- A pneumatic actuator opens and shuts a small plastic stopcock; this part joins its shaft to the stopcock's handle. One per valve, 600 a year.
- Distances run back from the flow axis, along the common axis of turning.
- Handle: a flat bar 15 long and 3 thick, from 5.8 to 9.5.
- Shaft: 3.98 diameter, tip at 15, with a flat 1.5 from its axis between 15 and 24. The actuator's fixed pilot begins at 26.
- Room: a 21 mm bore from 5.5 to 16, then 12.5 mm as far as 26.
- A 4 mm access hole from below, at 20.5, is the only way in for a key once assembled.
- When shut, the handle lies level, across the vertical flow, and the shaft's flat faces down, toward the access hole.
- Motion: 90° in 0.2 s, torque up to 0.15 N·m.
- Stopcocks are changed often, from the front, so the handle must come free without tools.

The handle must pull out forwards while the driver stays on the shaft. So the driver has an open slot at the front and is locked to the shaft at the back.

It is turned from 303 bar, which gives the set screw a sound thread. A 19 mm disc covers the full 15 mm handle and turns in the 21 mm bore with 1 mm all round. The slot is 3.2 mm wide and 4 mm deep. Its 0.1 mm a side lets a moulded handle slip in, and costs about 1° of play to each side.

Behind the disc an 11 mm hub fits the 12.5 mm bore. A reamed 4 mm hole, 11.5 mm deep, leaves 1 mm beyond the shaft's tip. An M3 set screw sits 14.5 mm from the slotted face, in line with the access hole, and bears on the flat. The hub's radius is 5.5 mm, so a 4 mm long screw on the flat ends flush and cannot foul the bore.

CAD program (build123d, mm):

```python
"""Plug driver. Along z, slotted face down at z = 0, which is 6 behind the flow axis; the set screw enters from +y, which points down when fitted and shut."""

import math
from build123d import *

LEAD_IN = 0.3  # chamfer on pilots and seats
SHAFT_D = 4
COCK_PLAY = 0.1
HANDLE_W = 3
DRIVER_D, DRIVER_Y = 19, 6
DRIVER_DISC, DRIVER_HUB, DRIVER_L, DRIVER_BORE, DRIVER_SLOT, DRIVER_SCREW_Y = 7, 11, 19.5, 11.5, 4, 20.5
LOW = (Align.CENTER, Align.CENTER, Align.MIN)
HIGH = (Align.CENTER, Align.CENTER, Align.MAX)


def broken(points):
    """The corners of an outline; a third number on a point chamfers that corner."""
    out = []
    for k, p in enumerate(points):
        if len(p) == 2:
            out.append(p)
            continue
        for q in (points[k - 1], points[(k + 1) % len(points)]):
            run = math.dist(p[:2], q[:2])
            out.append((p[0] + (q[0] - p[0]) * p[2] / run, p[1] + (q[1] - p[1]) * p[2] / run))
    return out


def outline(points, plane=Plane.XY):
    """A sketch through these corners."""
    return plane * Face(Wire.make_polygon([Vector(*p) for p in broken(points)]))


def half_section(points):
    """The sketch of a round piece from (diameter, height) corners."""
    return outline([(p[0] / 2, *p[1:]) for p in points], Plane.XZ)


def on_top(z, places):
    return [Plane((x, y, z), z_dir=(0, 0, 1)) for x, y in places]


def on_back(y, places):
    return [Plane((x, y, z), z_dir=(0, 1, 0)) for x, z in places]


def holes(faces, d, depth, mouth=0):
    """Holes into the piece in hand, with a lead-in chamfer if mouth is given."""
    with Locations(*faces):
        Cylinder(d / 2, depth, align=HIGH, mode=Mode.SUBTRACT)
        if mouth:
            Cone(d / 2, d / 2 + mouth, mouth, align=HIGH, mode=Mode.SUBTRACT)


def pilot_drill(d):
    return round(d - 0.2, 1)


def dowel_holes(faces, d, depth):
    """Reamed to depth; the pilot drill goes a little further."""
    holes(faces, d, depth, LEAD_IN)
    holes(faces, pilot_drill(d), depth + 0.6)


def turned(skin, bore=None):
    """The sketch between a skin and a bore, both listed from the bottom up."""
    return half_section([*skin, *(bore or [(0, skin[0][1]), (0, skin[-1][1])])[::-1]])


def driver_skin():
    return [(DRIVER_D, 0, LEAD_IN), (DRIVER_D, DRIVER_DISC, LEAD_IN), (DRIVER_HUB, DRIVER_DISC), (DRIVER_HUB, DRIVER_L, LEAD_IN)]


sketch = turned(driver_skin())
with BuildPart() as driver:
    revolve(sketch, Axis.Z)
    Box(2 * DRIVER_D, HANDLE_W + 2 * COCK_PLAY, DRIVER_SLOT, align=LOW, mode=Mode.SUBTRACT)
    dowel_holes(on_top(DRIVER_L, [(0, 0)]), SHAFT_D, DRIVER_BORE)
    holes(on_back(DRIVER_HUB / 2, [(0, DRIVER_SCREW_Y - DRIVER_Y)]), 3, DRIVER_HUB / 2)

result = driver.part
```
